- The piece ties the two side walls of a mobile robot together, at the point where both wheel arms pivot.
- Walls: 4 mm aluminium, inner faces 278 mm apart, each with a 12.2 mm hole on the common pivot line, 54.4 mm above the floor.
- From outside, an M12 shoulder screw of class 12.9 enters through each wall. Its thread is 18 mm long, of which wall and washer take 6.5 mm. The washer is 24 mm across.
- Each wheel pushes or pulls with up to 300 N, 52 mm outboard of its wall. With the load on the wheel this puts about 17 N m of bending on each joint.
- Room: at least 36 mm above the floor; cables pass over the piece, the lowest 8 mm thick with its middle at 80 mm.
- Dry indoor air. 360 robots a year, one piece in each.

Each pivot screw stands out from a thin wall like a cantilever. What keeps it square is the wall clamped between the washer outside and a solid end face inside.

A 25 mm round bar gives the wall a seat slightly larger than the washer. It is sawn slightly long, then each end is faced on a lathe, to 278 mm in all, and tapped M12, 20 mm deep, in the same clamping: a face left as sawn would tilt the screw. The screws engage over 11.5 mm, just under one diameter, which is why I choose C45 steel and not aluminium.

Around the thread, 17 N m bends the bar with 17,000 / 1,450 mm³ = 12 MPa, so stiffness and the seat set the diameter, not strength. The bar's underside is 42 mm above the floor, and its top, at 67 mm, stays 9 mm below the lowest cable. Zinc plating keeps rust off; the threads are masked.

The part in CadQuery (millimetres):

```python
"""Cross bar. Lies level between the walls; the two pivot screws go into its ends. Here z runs along the pivot line, from midway between the walls."""

import cadquery as cq

WALL_X = 139
CROSS_BAR_D = 25
PITCH = {3: 0.5, 4: 0.7, 5: 0.8, 6: 1, 10: 1.5, 12: 1.75, 20: 1.5}
TAP_DRILL = {3: 2.5, 4: 3.3, 5: 4.2, 6: 5, 12: 10.2, 20: 18.5}


def tapped(wp, m, depth):
    """Blind threads, with the tap drill running two pitches deeper."""
    return wp.cboreHole(TAP_DRILL[m], m, depth, depth + 2 * PITCH[m])


bar = cq.Workplane("XY").cylinder(2 * WALL_X, CROSS_BAR_D / 2)
for end in (">Z", "<Z"):
    bar = tapped(bar.faces(end).workplane(), 12, 20)

result = bar
```
